- Carries a steel gauging ring under a gauge's top plate and closes the air grooves round it. 40 a year.
- Datum: centre of the ring's face, depths downwards, angles from x.
- Ring: 59.95 across, foot at 26, flange underside at 2.9. It brings O-rings of 1.5 cord, 3 mm air ports at radius 25.8 (30°, 150°, 180°), M3 threads at radius 25.5 (70°, 200°, 340°) and a dowel hole at radius 25.5, 0°. A 3 × 1 O-ring seals each port at the foot, where 3 mm exhaust vents open too, at radius 22.1 (45°, 105°, 135°, 225°, 315°).
- Top plate: 70 hole, underside at 10, a 0.5 shim below it. M4 threads at radius 39.25 (45°, 135°, 225°, 315°), 3 mm dowel at 0°.
- Below, at depth 36: M5 hose fittings on the ports; a valve with a 7.94 spigot at radius 21.7, 270°, and M4 screws at (±8, -30.2); a central drain tube, 27.8 outside, 24 inside.
- 70 N downwards; wet exhaust.

The ring must sit true to the plate, so pilot, flange face and bore are turned in one chucking; the holes follow on the mill. Anodised 6061 stands the coolant. The 60 bore leaves 0.05 on diameter to the steel ring, and 20 K of cooling takes only 60 × 12e-6 × 20 = 0.014 of it.

The body is 69.96 in the 70 hole. Its flange lies at 10.5, below the shim, and is 86 across so that 7 mm screw heads fit between body and rim. It is 6 thick, and 70 N in the middle puts 17.5 N on each screw.

The 10 thick floor takes the ring's foot, the M5 and M4 threads and counterbores for the ring's screws. A funnel, 44.6 across and 2.5 deep, gathers exhaust into the drain. At the top, a rebate holds an O-ring under the ring's flange, and a 0.5 × 1.5 lead-in spares the other O-rings.

CAD program (CadQuery, mm):

```python
"""Sleeve. Closes the air grooves of the ring, called bush in the names below, and carries it. Origin: the middle of the ring's face"""

import math
import cadquery as cq

DRILL_ANGLE = 118
LEAD_IN = 0.3  # chamfer at hole mouths and spigot ends
THREADS = {"M4": (4, 0.7, 3.3), "M5": (5, 0.8, 4.2)}  # major diameter, pitch, tap drill
M3_CLEAR, M3_CBORE, M3_CBORE_DEPTH = 3.4, 6, 3.2
M4_CLEAR = 4.5
DOWEL_IN = 4
DOWEL_PRESS, DOWEL_PILOT, DOWEL_SLIP = 2.98, 2.8, 3.1
TOP_T = 10
RING_D = 70
SEAT_D, BUSH_L = 60, 26  # bore of the sleeve, and length of the bush
FACE_R = 21.7
DUCT_D = 3
PORT_R, PORT_ANGLES = 25.8, {"A": 180, "B": 150, "C": 30}
BUSH_SCREW_R = 25.5
BUSH_SCREW_ANGLES = (70, 200, 340)
BUSH_DOWEL_ANGLE = 0
PIN_ANGLE = 270
SLEEVE_TOP, SLEEVE_L, SLEEVE_D = 3, 36, RING_D - 0.04
SHIM_T = 0.5
MOUNT_D, MOUNT_T, MOUNT_R = 86, 6, 39.25  # the sleeve's flange and its screws
MOUNT_ANGLES = (45, 135, 225, 315)
MOUNT_DOWEL_ANGLE = 0
MOUNT_TOP = TOP_T + SHIM_T
REBATE_D, REBATE_DEPTH, SEAT_LEAD = 65, 1.05, (0.5, 1.5)  # for the O-ring 62 x 1.5, and the lead-in for the others
FUNNEL_D, FUNNEL_DEPTH = 44.6, 2.5  # gathers the exhaust
PORT_SEAL_D, FACE_SEAL_DEPTH, PORT_TAP_DEPTH = 5.2, 0.75, 5
DRAIN_D = 28
DRAIN_BORE = 24
DRAIN_SOCKET = 2.5
VALVE_SCREWS = [(-8, -8.5), (8, -8.5)]
VALVE_TAP_DEPTH = 7.1
UPPER_SPIGOT_D = 8


def polar(radius, angle):
    return (radius * math.cos(math.radians(angle)), radius * math.sin(math.radians(angle)))


def below(points):
    """Places on the underside, where the workplane's y runs towards -Y."""
    return [(x, -y) for x, y in points]


def point_length(d):
    return d / 2 / math.tan(math.radians(DRILL_ANGLE / 2))


def tap_drill_depth(thread, depth):
    """To the drill's tip, with room for the tap's lead."""
    _, pitch, core = THREADS[thread]
    return round(depth + 1.5 * pitch + point_length(core) + 0.15, 1)


def turned(points):
    """A turned piece, from its corners as (radius, z)."""
    return cq.Workplane("XZ").polyline(points).close().revolve(360, (0, 0), (0, 1))


def tapped_hole(thread, depth):
    """The solid to cut away, with its mouth at the origin."""
    major, _, core = THREADS[thread]
    drill_depth = tap_drill_depth(thread, depth)
    return turned([
        (0, 0), (major / 2 + LEAD_IN, 0), (major / 2, -LEAD_IN), (major / 2, -depth), (core / 2, -depth),
        (core / 2, point_length(core) - drill_depth), (0, -drill_depth)]).val()


MOUNT_SCREWS = [polar(MOUNT_R, a) for a in MOUNT_ANGLES]
MOUNT_DOWEL = polar(MOUNT_R, MOUNT_DOWEL_ANGLE)
BUSH_SCREWS = [polar(BUSH_SCREW_R, a) for a in BUSH_SCREW_ANGLES]
BUSH_DOWEL = polar(BUSH_SCREW_R, BUSH_DOWEL_ANGLE)
PORTS = [polar(PORT_R, a) for a in PORT_ANGLES.values()]
PIN_AT = polar(FACE_R, PIN_ANGLE)
SLEEVE_VALVE_SCREWS = [(x, y - FACE_R) for x, y in VALVE_SCREWS]

r, floor, rebate = SLEEVE_D / 2, -BUSH_L, -SLEEVE_TOP - REBATE_DEPTH
floor_t = SLEEVE_L - BUSH_L
flange_plane = cq.Workplane("XY", origin=(0, 0, -MOUNT_TOP))
floor_plane = cq.Workplane("XY", origin=(0, 0, floor))
underside = cq.Workplane(cq.Plane(origin=(0, 0, -SLEEVE_L), xDir=(1, 0, 0), normal=(0, 0, -1)))
port_thread = tapped_hole("M5", PORT_TAP_DEPTH)
valve_thread = tapped_hole("M4", VALVE_TAP_DEPTH)

sleeve = turned([
    (REBATE_D / 2, -SLEEVE_TOP), (r - LEAD_IN, -SLEEVE_TOP), (r, -SLEEVE_TOP - LEAD_IN), (r, -MOUNT_TOP),
    (MOUNT_D / 2, -MOUNT_TOP), (MOUNT_D / 2, -MOUNT_TOP - MOUNT_T), (r, -MOUNT_TOP - MOUNT_T), (r, -SLEEVE_L),
    (DRAIN_D / 2 + LEAD_IN, -SLEEVE_L), (DRAIN_D / 2, -SLEEVE_L + LEAD_IN),
    (DRAIN_D / 2, -SLEEVE_L + DRAIN_SOCKET), (DRAIN_BORE / 2, -SLEEVE_L + DRAIN_SOCKET),
    (DRAIN_BORE / 2, floor - FUNNEL_DEPTH), (FUNNEL_D / 2, floor - FUNNEL_DEPTH),
    (FUNNEL_D / 2, floor), (SEAT_D / 2, floor), (SEAT_D / 2, rebate - SEAT_LEAD[1]),
    (SEAT_D / 2 + SEAT_LEAD[0], rebate), (REBATE_D / 2, rebate)])

sleeve = (
    sleeve.copyWorkplane(flange_plane)
    .pushPoints(MOUNT_SCREWS).hole(M4_CLEAR, MOUNT_T)
    .pushPoints([MOUNT_DOWEL]).hole(DOWEL_SLIP, MOUNT_T)
)
sleeve = (
    sleeve.copyWorkplane(floor_plane)
    .pushPoints(PORTS).cboreHole(DUCT_D, PORT_SEAL_D, FACE_SEAL_DEPTH, floor_t)
    .pushPoints([BUSH_DOWEL]).cskHole(DOWEL_PRESS, DOWEL_PRESS + 2 * LEAD_IN, 90, DOWEL_IN)
    .pushPoints([BUSH_DOWEL]).hole(DOWEL_PILOT, floor_t)
)
sleeve = (
    sleeve.copyWorkplane(underside)
    .pushPoints(below(PORTS)).cutEach(lambda loc: port_thread.moved(loc), True)
    .pushPoints(below(BUSH_SCREWS)).cboreHole(M3_CLEAR, M3_CBORE, M3_CBORE_DEPTH, floor_t)
    .pushPoints(below(SLEEVE_VALVE_SCREWS)).cutEach(lambda loc: valve_thread.moved(loc), True)
    .pushPoints(below([PIN_AT])).cskHole(UPPER_SPIGOT_D, UPPER_SPIGOT_D + 2 * LEAD_IN, 90, floor_t)
)

result = sleeve
```
